Ions strike this earthed electrode and slowly wear it away, so users replace it with flat pliers through the gauge's port. Depths are from the chamber's roof.

- Chamber: 28 × 14.5 mm with 6.25 mm corners, open below. Under the roof is a groove, 0.6 deep and 2.5 high.
- A live ring, 24 mm outside, 22 inside and 6 wide, has its centre at 16, axis across the 14.5 mm. Face both its open ends and keep 2 mm away at 3.3 kV.
- A live foil strip on the ring strikes the discharge from its two points. They lie at 4.8, 4.7 mm either side of the ring's middle, and need a gap of 1 mm to this electrode.
- It earths through the chamber wall, under 1 mA, and must stay put any way up.
- Gas must reach the ring, but dirt should not fly straight in.
- Pull-out force below 50 N.
- High vacuum; 2,000 a year for new gauges.

Being a wearing part, it should be cheap to renew: one piece of 0.6 mm titanium sheet, laser cut and folded to a U, 32 mm tall. Titanium is clean in vacuum and springy enough to hold itself.

The arms are 22 mm wide, like the ring's bore, and splay by 3 degrees when free. Pinched in, they bear in the chamber's round corners just below the groove, which fixes their position and makes the earth contact. Barbs of 0.6 mm on each side catch in the groove, with a sloping lower edge so that a pull frees them. The arms stop at the roof.

The base is a baffle, 27.8 mm long, whose ends fit the chamber with 0.1 mm play and centre the U. Three 3.5 mm holes let gas in. It lies 3.4 mm below the ring, and the arms pass the ring's edges at about 2.3 mm and the foil's points at about 1 mm. Near the folds the arms narrow to 14 mm.

The model, in OpenSCAD:

```openscad
// Cathode. Sprung U, centred below by the ends of its pierced baffle. The arms' tips bear in the chamber's round corners,
// with their barbs in its groove; their backs are vented.
// The origin is the middle of the base's underside, with z upward; the chamber's roof is at z = 32.
// Drawn pinched in, with the tips 0.2 into the wall; free, the arms splay by 3 degrees.

$fn = 96;
eps = 0.01;

CHAMBER_L = 28;
CHAMBER_W = 14.5;
CHAMBER_R = 6.25;
GROOVE_H = 2.5;
RING_D = 24;
RING_WALL = 1;
CATHODE_T = 0.6;
CATHODE_H = 32;
CATHODE_R = 1;
BASE_W = 11.6;
ARM_W = RING_D - 2 * RING_WALL;
ARM_H = 29;
ARM_R = 2;
WAIST_W = 14;
ARM_PRESS = 0.2;
BARB = 0.6;
BARB_R = 1.5;
BAFFLE_W = 11;
BAFFLE_PLAY = 0.1;
NOTCH_W = 1;
NOTCH_Y = 3.8;
VENT_D = 3.5;
VENT_PITCH = 10;
VENTS = 3;
ARM_IN_CORNER = CHAMBER_R - (CHAMBER_L - ARM_W) / 2;
ARM_SEAT = CHAMBER_W / 2 - CHAMBER_R + sqrt(pow(CHAMBER_R, 2) - pow(ARM_IN_CORNER, 2));

// A quarter of a circle, counterclockwise from the angle start.
function quarter(x, y, r, start) =
    [for (i = [0 : $fn / 4]) let (a = start + i * 360 / $fn) [x + r * cos(a), y + r * sin(a)]];

ARM_EDGE = concat(
    [[WAIST_W / 2, -ARM_H]],
    quarter(ARM_W / 2 - ARM_R, ARM_R - ARM_H, ARM_R, 270),
    [[ARM_W / 2, -GROOVE_H], [ARM_W / 2 + BARB, BARB - GROOVE_H]],
    quarter(ARM_W / 2 + BARB - BARB_R, -BARB_R, BARB_R, 0)
);

root = BASE_W / 2;
tip = ARM_SEAT + ARM_PRESS;

// The U's outer flanks, carried on above the tips.
module flanks() {
    rise = 1.2;
    top = root + (tip - root) * rise;
    polygon([[-root, 0], [root, 0], [top, CATHODE_H * rise], [-top, CATHODE_H * rise]]);
}

module bent_strip() {
    difference() {
        offset(r = CATHODE_R + CATHODE_T) offset(delta = -CATHODE_R - CATHODE_T) flanks();
        offset(r = CATHODE_R) offset(delta = -CATHODE_R - CATHODE_T) flanks();
        // open top
        translate([-BASE_W, CATHODE_H + 1]) square([2 * BASE_W, CATHODE_H]);
    }
}

module arm_outline() {
    side = concat([[WAIST_W / 2, -CATHODE_H]], ARM_EDGE);
    polygon(concat(side, [for (i = [len(side) - 1 : -1 : 0]) [-side[i][0], side[i][1]]]));
}

module baffle() {
    difference() {
        intersection() {
            offset(r = CHAMBER_R - BAFFLE_PLAY)
                square([CHAMBER_L - 2 * CHAMBER_R, CHAMBER_W - 2 * CHAMBER_R], center = true);
            square([CHAMBER_L, BAFFLE_W], center = true);
        }
        square([WAIST_W + 2 * NOTCH_W, BAFFLE_W + 2 * eps], center = true);
    }
    square([WAIST_W + 2 * NOTCH_W, 2 * NOTCH_Y], center = true);
}

module cathode() {
    difference() {
        union() {
            intersection() {
                rotate([90, 0, 90]) linear_extrude(2 * ARM_W, center = true) bent_strip();
                translate([0, 0, CATHODE_H]) rotate([90, 0, 0])
                    linear_extrude(2 * BASE_W, center = true) arm_outline();
            }
            linear_extrude(CATHODE_T) baffle();
        }
        for (i = [0 : VENTS - 1])
            translate([(i - (VENTS - 1) / 2) * VENT_PITCH, 0, -1])
                cylinder(d = VENT_D, h = CATHODE_T + 2);
    }
}

cathode();
```
